Four insulated cores, each 2 mm, pass through the aluminium wall of a motor into its winding space. This piece keeps dust out there and guards the cores from the metal edge.

Datum: centre of the opening, at the floor of the recess round it.
1. Opening: 7.6 along the motor by 12 across, corner radius 2.5. The wall is 4.5 mm thick, and 3.9 where a keyway 4 wide runs along the bore past the opening's middle. Nothing may stand out into the bore.
2. Recess: 17 square, corner radius 2.5, 1.2 deep, its centre 3.1 toward the motor's front.
3. A plastic block closes over it, flush with the recess's rim. Its M3 screws stand 10.7 to each side.
4. About 100 °C, fine dust.
5. The four cores go through one after another, with lugs up to 8 mm wide already crimped on.
6. 3,000 a year.

One piece can do both jobs: a plate that seals against the block, and a collar that lines the hole. A flat gasket would leave the cores against the aluminium edge. I mould it in EPDM, which takes the temperature.

The plate is 1.5 thick in a recess 1.2 deep, so the block squeezes it by 0.3, or 20%. At 16.6 square it has 0.2 mm of play all round, and it stays inside both screws.

The collar fills the 7.6 × 12 opening and tapers by 1 degree, which helps it in. It is 4.2 long and ends 0.3 short of the bore. Where the keyway thins the wall to 3.9, the collar stands 0.3 out of the keyway's floor, but still not into the bore. With walls of 0.9 it leaves 5.8 × 10.2 mm, room for four 2 mm cores side by side, and wide enough for an 8 mm lug to go through first. The collar sits 3.1 mm off the plate's centre, so the piece fits only one way along the motor.

The part in CadQuery (millimetres):

```python
"""Outlet seal."""

import cadquery as cq

OUTLET_SCREW_Z = 144.5
LEAD_Z, LEAD_W, LEAD_H, LEAD_R = 147.6, 12, 7.6, 2.5  # opening in the housing
LEAD_SEAT_W = 17
LEAD_SEAT_R = 2.5
LEAD_SEAL_T, LEAD_COLLAR_T, LEAD_COLLAR_L = 1.5, 0.9, 4.2


def lead_opening(wall=0):
    return (
        cq.Sketch()
        .rect(LEAD_H - 2 * wall, LEAD_W - 2 * wall)
        .vertices()
        .fillet(LEAD_R - wall)
    )


seal = (
    cq.Workplane("XY")
    .center(OUTLET_SCREW_Z - LEAD_Z, 0)
    .rect(LEAD_SEAT_W - 0.4, LEAD_SEAT_W - 0.4)
    .extrude(LEAD_SEAL_T)
    .edges("|Z")
    .fillet(LEAD_SEAT_R)
)
collar = (
    cq.Workplane(cq.Plane(origin=(0, 0, 0), xDir=(1, 0, 0), normal=(0, 0, -1)))
    .placeSketch(lead_opening())
    .extrude(LEAD_COLLAR_L, taper=1)
)
bore = (
    cq.Workplane("XY")
    .placeSketch(lead_opening(LEAD_COLLAR_T))
    .extrude(LEAD_COLLAR_L, both=True)
)

result = seal.union(collar).cut(bore)
```
